Box on a motor's rear shield where customers connect the power cable; IP64, 3,000 a year. Datum: box centre, 1.5 mm above the shield's pad; plus x points to the shaft end.

- Pad: 72 across by 47 along, centred at x = -3.5, with a 30 mm bore, 15 deep, for the leads; four M4 threads, 54 across by 27 along. Allow 0.8 for a gasket.
- Lid: joint slopes 20°, 31.8 high at the centre and highest at the rear. M4 screws at (43, -43) and (-43, 43).
- On the rear wall: an M25 x 1.5 gland adaptor, 9 mm of thread and relief, collar 39 across, with an O-ring; and a signal socket, 26 square, body 19.8, M2.5 screws 19.8 apart.
- Inside: terminal board 20 x 64 x 9, studs 14 higher, two M4 screws 52 apart; one M4 earth screw.

Cables get tugged. Keep within 115 mm square and 70 high with the lid.

The rear wall needs about 10 mm of metal for the adaptor's thread and the socket's screws, while the other walls need only 3.1. That step, and blind threads in thick metal, point to gravity die casting in A356. Both sides of the walls open upward by 1°, so core and casting part cleanly.

Fittings sit 44 mm apart, which leaves 11.5 mm between collar and socket flange. The adaptor's hole has a counterbore for its O-ring.

The board goes to the low side, on posts 8 mm high, whose tops lie 12 mm above the datum. Its top stands 6 mm above the low wall, so the studs stay clear of the rim for wires and tools.

Under the 4 mm floor a machined pad bears on the gasket. A pilot, 29.7 mm across and 5 long, finds the shield's bore, takes side pull off the screws and guides the leads through its own 23 mm hole. The earth screw has its own post, cast with the box.

The model, in CadQuery:

```python
"""Terminal box."""

import cadquery as cq
from math import atan2, cos, degrees, radians, sin, tan

LEAD_IN = 0.5
CORD_GAP = 1.6
FLANGE_T = 10
NECK_L = 42
PLATE_T = 10
HOUSING_L = 173
REAR_L = 47
PAD_W = 72
DUCT_D = 30
DUCT_BORE = 23
DUCT_L = 5
DUCT_PLAY = 0.3
BOX_SCREW_PITCH = (54, 27)
Z_PLATE = -FLANGE_T - NECK_L
Z_HOUSING = Z_PLATE - PLATE_T
Z_REAR = Z_HOUSING - HOUSING_L
BOX_PAD_H = 0.7  # machined pad under the floor
BOX_X = -255
BOX_W, BOX_R, BOX_EDGE, BOX_H, BOX_DRAFT = 92.6, 4, 2, 50, 1
ENTRY_X, ENTRY_LIFT, ENTRY_Y, ENTRY_Z = -53.5, 1.5, 22, 25.5  # the wall that carries the fittings
SEAT_Z, SLOPE = 31.8, 20
BOX_WALL, BOX_FLOOR, POST_D, POST_H = 3.1, 4, 10, 12
DUCT_X = Z_REAR - REAR_L / 2 - BOX_X
BOARD_X = 29
BOARD_SCREWS = 52
EARTH_POST = (DUCT_X, -33)
LID_SCREW_AT = 43
LID_SCALLOP = 6.5
LID_HOLE = 4.5
SPOT_D = 5
SPOT_DEPTH = 1.2
LID_SCREWS = [(LID_SCREW_AT, -LID_SCREW_AT), (-LID_SCREW_AT, LID_SCREW_AT)]
ENTRY_THREAD = 25
RELIEF_W = 3
RELIEF_D = 23
ENTRY_SEAL_D = RELIEF_D + 2 * CORD_GAP  # an O-ring lies in each thread relief
SOCKET_SCREWS = 19.8
SOCKET_HOLE = 20
TAP_DRILL = {2: 1.6, 2.5: 2.05, 3: 2.5, 4: 3.3, 5: 4.2, 6: 5, 8: 6.8}
BLIND = {2: (5.5, 6.5), 2.5: (6, 7.2), 3: (7.5, 9.5), 4: (8.5, 11), 5: (12, 15)}  # thread and drilled depth of blind holes
POST_BLIND, LID_BLIND = (7.5, 9.6), (9, 11.5)


def lean(height, angle):
    return height * tan(radians(angle))


def turned(points):
    """A solid of revolution about z from its half section: (r, z)."""
    return cq.Workplane("XZ").polyline(points).close().revolve(360, (0, 0, 0), (0, 1, 0)).val()


def tapped(d, thread, drilled):
    """The room of a blind tapped hole from z = 0 down, with the drill's point."""
    core = TAP_DRILL[d] / 2
    return turned([(0, 0), (d / 2, 0), (d / 2, -thread), (core, -thread), (core, -drilled), (0, -drilled - lean(core, 20))])


BOX_SCREWS = [(s * BOX_SCREW_PITCH[0] / 2, t * BOX_SCREW_PITCH[1] / 2) for s in (-1, 1) for t in (-1, 1)]


def seat_height(x):
    return SEAT_Z - lean(x, SLOPE)


def seat_plane():
    """The sloping joint of box and lid."""
    return cq.Plane(
        origin=(0, 0, SEAT_Z),
        xDir=(cos(radians(SLOPE)), 0, -sin(radians(SLOPE))),
        normal=(sin(radians(SLOPE)), 0, cos(radians(SLOPE))),
    )


BOX_FIXINGS = [(DUCT_X + along, across) for across, along in BOX_SCREWS]
BOARD_POSTS = [(BOARD_X, s * BOARD_SCREWS / 2) for s in (-1, 1)]
SOCKET_HOLES = [(s * SOCKET_SCREWS / 2, t * SOCKET_SCREWS / 2) for s in (-1, 1) for t in (-1, 1)]
BOX_ROOM_W = BOX_W - 2 * BOX_WALL


def entry_face(y):
    return cq.Plane(origin=(ENTRY_X, y, ENTRY_Z), xDir=(0, -1, 0), normal=(-1, 0, 0))


def rounded(length, width, corner):
    return cq.Sketch().rect(length, width).vertices().fillet(corner).reset()


def scalloped(width, scallop, blend):
    """A rounded square that gives way to the lid's two screws."""
    screws = [cq.Location((x, y, 0), (0, 0, 1), degrees(atan2(y, x))) for x, y in LID_SCREWS]
    return (
        cq.Sketch()
        .rect(width, width)
        .push(screws)
        .circle(scallop, mode="s")
        .reset()
        .vertices()
        .fillet(blend)
        .reset()
    )


def terminal_box_body():
    """The box as cast."""
    body = (
        cq.Workplane("XY")
        .placeSketch(rounded(BOX_W, BOX_W, BOX_R))
        .extrude(BOX_H, taper=-BOX_DRAFT)
        .faces("<Z")
        .edges()
        .fillet(BOX_EDGE)
    )
    foot, head = BOX_W / 2 + lean(ENTRY_LIFT, BOX_DRAFT), BOX_W / 2 + lean(BOX_H, BOX_DRAFT)
    entry = (
        cq.Workplane("YZ", origin=(ENTRY_X, 0, 0))
        .polyline([(-foot, ENTRY_LIFT), (foot, ENTRY_LIFT), (head, BOX_H), (-head, BOX_H)])
        .close()
        .extrude(-ENTRY_X - BOX_W / 2 + BOX_R)
    )
    above = cq.Workplane(seat_plane()).rect(3 * BOX_W, 3 * BOX_W).extrude(2 * BOX_H)
    room = (
        cq.Workplane("XY", origin=(0, 0, BOX_FLOOR))
        .placeSketch(scalloped(BOX_ROOM_W, LID_SCALLOP + 1, 2))
        .extrude(BOX_H, taper=-BOX_DRAFT)
        .faces("<Z")
        .edges()
        .fillet(1.5)
    )
    body = body.union(entry).cut(above).cut(room)

    post_foot = POST_D / 2 - 0.5 + lean(POST_H - BOX_FLOOR, 3)
    posts = (
        cq.Workplane("XY", origin=(0, 0, BOX_FLOOR))
        .pushPoints([*BOARD_POSTS, EARTH_POST])
        .circle(post_foot)
        .extrude(POST_H - BOX_FLOOR, taper=3)
    )
    body = (
        body.union(posts)
        .edges("%CIRCLE")
        .filter(lambda e: abs(e.radius() - post_foot) < 0.01 and abs(e.Center().z - BOX_FLOOR) < 0.01)
        .fillet(1.5)
    )

    pad = (
        cq.Workplane("YX", origin=(DUCT_X, 0, 0))
        .placeSketch(rounded(PAD_W, REAR_L, 3))
        .extrude(BOX_PAD_H, taper=20)
    )
    # A pilot under the floor finds the shield's duct and guides the leads
    pilot = (DUCT_D - DUCT_PLAY) / 2
    spigot = turned([(0, 0), (pilot, 0), (pilot, LEAD_IN - DUCT_L), (pilot - LEAD_IN, -DUCT_L), (0, -DUCT_L)])
    duct = turned([(0, BOX_FLOOR), (DUCT_BORE / 2 + 1.5, BOX_FLOOR), (DUCT_BORE / 2 + LEAD_IN, BOX_FLOOR - 1), (DUCT_BORE / 2, -DUCT_L), (0, -DUCT_L)])
    at_duct = cq.Location((DUCT_X, 0, 0))
    return body.union(pad).union(cq.Workplane(obj=spigot.moved(at_duct))).cut(cq.Workplane(obj=duct.moved(at_duct)))


wall = -ENTRY_X - BOX_ROOM_W / 2
box = terminal_box_body()
box = box.cut(cq.Workplane("XY").pushPoints(BOX_FIXINGS).circle(LID_HOLE / 2).extrude(BOX_FLOOR, both=True))

post_hole = tapped(4, *POST_BLIND)
for x, y in (*BOARD_POSTS, EARTH_POST):
    box = box.cut(cq.Workplane(obj=post_hole.moved(cq.Location((x, y, POST_H)))))

lid_hole = tapped(4, *LID_BLIND)
for x, y in LID_SCREWS:
    spot = (x, y, seat_height(x) - SPOT_DEPTH)
    box = box.cut(cq.Workplane("XY", origin=spot).circle(SPOT_D / 2).extrude(SPOT_D))
    box = box.cut(cq.Workplane(obj=lid_hole.moved(cq.Location(spot))))

gland = entry_face(-ENTRY_Y)
seal = turned([(0, 0), (ENTRY_SEAL_D / 2 + LEAD_IN, 0), (ENTRY_SEAL_D / 2, -LEAD_IN), (ENTRY_SEAL_D / 2, -RELIEF_W), (0, -RELIEF_W)])
box = box.cut(cq.Workplane(gland).circle(ENTRY_THREAD / 2).extrude(-wall))
box = box.cut(cq.Workplane(obj=seal.moved(cq.Location(gland))))

socket = entry_face(ENTRY_Y)
socket_screw = tapped(2.5, *BLIND[2.5])
box = box.cut(cq.Workplane(socket).circle(SOCKET_HOLE / 2).extrude(-wall))
for x, y in SOCKET_HOLES:
    box = box.cut(cq.Workplane(obj=socket_screw.moved(cq.Location(socket) * cq.Location((x, y, 0)))))

result = box
```
